One pin is to serve six pivots of a pallet truck: both ends of the lift cylinder, two lift cranks and two platform hinges.

- Each joint is a fork and eye: lug 12 mm, gap 1, eye 20, gap 1, lug 12. All bores are 20 mm.
- Worst load: 28.5 kN from the cylinder at its relief pressure, across the pin.
- Some eyes have dry composite bushes that want a hard, smooth pin; they swing up to 90°.
- At some joints a fitter reaches only one side at a time, with hand tools, and must be able to take the pin out again.
- No more than 10 mm may stand out beyond either lug.
- 1,800 a year; indoors, dusty, no greasing.

The cylinder sets the strength. Shear is 28,500 / 2 / 313 mm² = 46 MPa. Bending is the harder case: 14.25 kN x 12 mm on 781 mm³ gives 219 MPa. Quenched and tempered 42CrMo4 carries that easily, and it can be induction-hardened for the dry bushes.

The pin is turned from bar, hardened along its shank, ground to 19.96 mm and blackened. A head of 26 x 4 mm stops it on one side, and a groove for a standard 20 mm circlip holds it on the other. It can be pushed in from one side and comes out with circlip pliers.

The groove starts 46.5 mm under the head, which leaves 0.5 mm of float over the 46 mm joint. Behind it a 3 mm land backs the ring. A 0.8 mm chamfer on its end leads the pin into the bores, and leaves 2.2 mm of the land at full diameter.

CAD program (FreeCAD, mm):

```python
"""Short pin."""

import FreeCAD as App
import Part
from FreeCAD import Vector

PIN_D = 19.96
PIN_HEAD_D = 26
PIN_HEAD_T = 4
CLIP_GROOVE_D, CLIP_GROOVE_W, PIN_FLOAT, PIN_END = 19, 1.3, 0.5, 3  # DIN 471 20 x 1.2
EYE_T = 20
LUG_T = 12
SIDE_GAP = 1
CLEVIS_Y = EYE_T / 2 + SIDE_GAP + LUG_T / 2
SHORT_GRIP = 2 * CLEVIS_Y + LUG_T


def disc(diameter, start, end):
    """A round step along the z axis."""
    return Part.makeCylinder(diameter / 2, end - start, Vector(0, 0, start))


def lead_in(part, size, *rims):
    """Chamfers the round edges given as (diameter, z)."""
    rounds = [e for e in part.Edges if isinstance(e.Curve, Part.Circle)]
    edges = [e for e in rounds for d, z in rims
             if abs(2 * e.Curve.Radius - d) < 1e-3 and abs(e.Curve.Center.z - z) < 1e-3]
    return part.makeChamfer(size, edges)


def pin(grip):
    """A headed pin with a circlip groove; the shank points to -z."""
    groove = -grip - PIN_FLOAT
    end = groove - CLIP_GROOVE_W - PIN_END
    part = disc(PIN_HEAD_D, 0, PIN_HEAD_T).multiFuse([
        disc(CLIP_GROOVE_D, end, 0),
        disc(PIN_D, groove, -CLIP_GROOVE_W),
        disc(PIN_D, end, end + PIN_END),
    ]).removeSplitter()
    return lead_in(part, 0.8, (PIN_D, end), (PIN_HEAD_D, PIN_HEAD_T))


result = pin(SHORT_GRIP)
Part.show(result)
```
